- Keeps a wheel hub on the end of its axle.
- The hub's seat is flat, with a 20 mm bore, at the bottom of a round recess 42 mm across and 34 deep.
- The axle's end stands 1 mm below that seat.
- One M8 socket screw, head 13 mm across and 8 high, goes into the axle's centre. It clamps hub, pulley and spacer in a row.
- The wheel pushes sideways with up to 220 N, either way.
- Nothing may stand out of the recess. It comes off whenever the wheel does.
- 400 needed a year, for indoor use.

The screw's head is smaller than the hub's bore, so something must bridge from 13 to 20 mm across. A plain steel ring does it.

The 220 N of side push is small; the screw's clamp sets the thickness. The ring spans 3.5 mm from the head's edge to the bore's edge and is 4 mm thick, so it is stubby and barely dishes.

At 36 mm it covers a wide band of the aluminium seat, which keeps the pressure low, and leaves 3 mm all round in the recess to lift it out. The hole is 9 mm for the M8 screw. Washer and head fill 12 of the 34 mm depth.

The ring is turned and parted off from bar, faced to length, tumbled to take the edges off, and blackened against rust.

CAD program (CadQuery, mm):

```python
"""Axle washer."""

import cadquery as cq

AXLE_WASHER = (36, 9, 4)


def ring(outside, bore, length):
    return cq.Workplane("XY").circle(outside / 2).circle(bore / 2).extrude(length)


result = ring(*AXLE_WASHER)
```
